This is the straight right-hand leg of a 160 kg unmanned helicopter's landing gear, leaning 16.5° inwards, and 80 are needed a year. Each aircraft has two: one stands front right and the other, turned half round, rear left. Measured along the leg from the foot's centre, the foot has a shoulder at 22 mm and a 23.8 mm spigot up to 50; at the top a solid plug of the same diameter reaches from 600 up to its head at 788, and holds the threads for two M8 screws at 720 and 770 and for the 10 mm stud of a level cross brace at 648, which comes in from the inner side. The screws come in square to the brace, through a yoke that lies behind the front legs and ahead of the rear ones. In the plane of that lean, a 3 g landing pushes the foot upwards with 1,260 N, and the leg must spring back; it stands in wet grass and grit.

The load bends the leg more the higher one goes, up to the brace. Just below the plug, 600 mm up, the moment is 1,260 N × 0.6 m × sin 16.5° = 215 N m. A 30 × 3 mm tube has a section modulus of 1,565 mm³, so it sees 137 MPa, a little over half the yield of 6061-T6. Its 24 mm bore takes both spigots with 0.2 mm for adhesive or weld fit-up.

The tube is sawn square at both ends, 766 mm long, to sit between the foot's shoulder and the plug's head. The two 9 mm screw holes go through one wall only, because the threads are in the plug; the far wall stays whole. The brace's hole is 10.5 mm and drilled at 16.5° off square, so the stud passes the wall freely and pulls on the plug.

The part in CadQuery (millimetres):

```python
"""Right leg."""

import math
import cadquery as cq

CLEARANCE = {3: 3.4, 4: 4.5, 5: 5.5, 6: 6.6, 8: 9, 10: 11, 12: 13}


def sin(a):
    return math.sin(math.radians(a))


def cos(a):
    return math.cos(math.radians(a))


LEG_SPLAY = 16.5
LEG_D, LEG_WALL, LEG_LENGTH = 30, 3, 790  # from the foot's centre; the legs stay elastic to nearly 5 g at take-off mass
LEG_BOLTS, BRACE_AT = (720, 770), 648
PLUG_HEAD = 2
FOOT_SHOULDER = 22
BRACE_THREAD = 10
BRACE_SHORT = 18


def brace_hole(side, z):
    """Where the brace goes into a leg or its plug, on the inner side."""
    return cq.Plane(origin=(0, 0, z), xDir=(0, 1, 0), normal=(-side * cos(LEG_SPLAY), 0, sin(LEG_SPLAY)))


side = 1

bolt_holes = (
    cq.Workplane("XZ")
    .pushPoints([(0, z) for z in LEG_BOLTS])
    .circle(CLEARANCE[8] / 2)
    .extrude(LEG_D)
)
brace = cq.Workplane(brace_hole(side, BRACE_AT)).circle((BRACE_THREAD + 0.5) / 2).extrude(BRACE_SHORT)

tube = (
    cq.Workplane("XY")
    .workplane(offset=FOOT_SHOULDER)
    .circle(LEG_D / 2)
    .circle(LEG_D / 2 - LEG_WALL)
    .extrude(LEG_LENGTH - PLUG_HEAD - FOOT_SHOULDER)
    .cut(bolt_holes)
    .cut(brace)
)

result = tube
```
